We need 20,000 a year of the cover that closes the underside of a small servo and keeps its circuit board in place. Measured from the cover's outer face and the case centre, it meets a 40.1 x 20.1 mm sleeve at z = 3.2 mm; the sleeve has a rebate 1.0 mm in from its outline and 2.1 mm deep, and its motor seat is a ring of 8.55 to 9.75 mm radius about (9.55, 0), ending at z = 5.3. Four 2 mm screws at (±17.7, ±7.7) clamp the case from below, and their 3.6 x 1.3 mm heads mustn't protrude; the board's underside lies at z = 4.3 with a 2.1 mm hole at (-2.1, -5.3), an 11 x 14 x 2 mm foam pad, glued to the cover's floor at (-9, 0), presses the board up by its controller chip, motor wires need the space down to z = 1.25, and a 7.2 mm wide cable grommet stands on the rim at the -x end. The cover must not close if turned end for end.

The cover needs locating edges, screw seats and a way to refuse wrong fitting. Moulded PA6-GF30 gives these in one shot from a two-plate mould, with 1 degree of draft outside.

The floor is 1.2 mm thick, which just leaves the wires their space. The corners are cut back 1.4 mm, so the 1.3 mm screw heads stay inside and 1.8 mm of plastic remains under them. Lips 0.8 mm thick and 0.9 mm high enter the rebate with 0.12 mm of play and leave a 7.6 mm gap for the grommet.

A 1.8 mm post rises through the board's hole to z = 6.8. With the cover turned round, the post lands on the motor seat's ring at z = 5.3 and holds the case 1.5 mm open, so the mistake shows.

CAD program (CadQuery, mm):

```python
"""Bottom cover."""

import math
import cadquery as cq

LENGTH, WIDTH, CORNER_R = 40.1, 20.1, 1.3
BOTTOM_H = 3.2
DRAFT = 1.0
WALL, INSIDE_R = 1.2, 0.4
RIM = 1.0  # wall beside a locating lip
LIP_T = 0.8
CASE_SCREW_X, CASE_SCREW_Y = 17.7, 7.7
CASE_SCREWS = [(sx * CASE_SCREW_X, sy * CASE_SCREW_Y) for sx in (-1, 1) for sy in (-1, 1)]
CASE_HOLE_D = 2.3
HEAD_RECESS, HEAD_RECESS_W, BOTTOM_R = 1.4, 4.0, 0.6
BOTTOM_LIP_X, BOTTOM_LIP_H, BOTTOM_LIP_PLAY = (-15.3, 3.5), 0.9, 0.12
PILOT, PILOT_D, PILOT_TOP = (-2.1, -5.3), 1.8, 6.8  # locates the board; with the cover turned round it lands on the motor seat's wall
RELIEF_W = 7.2


def level(z):
    return cq.Workplane("XY", origin=(0, 0, z))


def slope(degrees):
    return math.tan(math.radians(degrees))


def bottom_tray():
    """The hollow under the board and the motor's lugs."""
    inset = RIM + BOTTOM_LIP_PLAY + LIP_T
    height = BOTTOM_H - WALL
    screw_posts = (
        level(WALL)
        .pushPoints(CASE_SCREWS[2:])
        .circle(HEAD_RECESS_W / 2 + RIM)
        .extrude(height)
        .mirror("YZ", union=True)
    )
    return (
        level(WALL)
        .rect(LENGTH - 2 * inset, WIDTH - 2 * inset)
        .extrude(height)
        .cut(screw_posts)
        .edges("|Z")
        .fillet(WALL / 2)
        .faces("<Z")
        .edges()
        .fillet(INSIDE_R)
    )


lip_out, tray = RIM + BOTTOM_LIP_PLAY, bottom_tray()

case_outline = cq.Sketch().rect(LENGTH, WIDTH).vertices().fillet(CORNER_R)
cover = (
    level(BOTTOM_H)
    .workplane(invert=True)
    .placeSketch(case_outline)
    .extrude(BOTTOM_H, taper=DRAFT)
    .faces("<Z")
    .edges()
    .fillet(BOTTOM_R)
)

# open corners for the screw heads
head_recesses = (
    level(0)
    .rarray(2 * CASE_SCREW_X + HEAD_RECESS_W, 2 * CASE_SCREW_Y + HEAD_RECESS_W, 2, 2)
    .rect(2 * HEAD_RECESS_W, 2 * HEAD_RECESS_W)
    .extrude(HEAD_RECESS)
    .edges("|Z")
    .fillet(HEAD_RECESS_W / 2)
)
cover = cover.cut(head_recesses).cut(tray)

# lips that enter the sleeve; they end 0.2 mm below the board
lip_x = (LENGTH - LIP_T) / 2 - lip_out
lip_y = (WIDTH - LIP_T) / 2 - lip_out
lips = (
    cq.Sketch()
    .push([(-lip_x, 0), (lip_x, 0)])
    .rect(LIP_T, 2 * CASE_SCREW_Y - HEAD_RECESS_W)
    .reset()
    .push([(-LENGTH / 2, 0)])
    .rect(LENGTH, RELIEF_W + 0.4, mode="s")
    .reset()
    .push([(sum(BOTTOM_LIP_X) / 2, -lip_y), (sum(BOTTOM_LIP_X) / 2, lip_y)])
    .rect(BOTTOM_LIP_X[1] - BOTTOM_LIP_X[0], LIP_T)
    .reset()
)
cover = (
    cover.union(level(BOTTOM_H).placeSketch(lips).extrude(BOTTOM_LIP_H))
    .faces(">Z")
    .edges()
    .filter(lambda e: min(LENGTH / 2 - abs(e.Center().x), WIDTH / 2 - abs(e.Center().y)) < lip_out + 0.1)
    .chamfer(0.3)
)

# the board's pilot
pilot_h, pilot_chamfer = PILOT_TOP - WALL, 0.5
pilot = (
    cq.Workplane("XZ", origin=(*PILOT, WALL))
    .polyline([
        (0, 0),
        (PILOT_D / 2, 0),
        (PILOT_D / 2 - (pilot_h - pilot_chamfer) * slope(DRAFT / 2), pilot_h - pilot_chamfer),
        (PILOT_D / 2 - pilot_h * slope(DRAFT / 2) - pilot_chamfer, pilot_h),
        (0, pilot_h),
    ])
    .close()
    .revolve(360, (0, 0, 0), (0, 1, 0))
)
cover = (
    cover.union(pilot)
    .edges(cq.selectors.NearestToPointSelector((*PILOT, WALL)))
    .fillet(INSIDE_R)
)

screw_holes = level(0).pushPoints(CASE_SCREWS).circle(CASE_HOLE_D / 2).extrude(BOTTOM_H)
result = cover.cut(screw_holes)
```
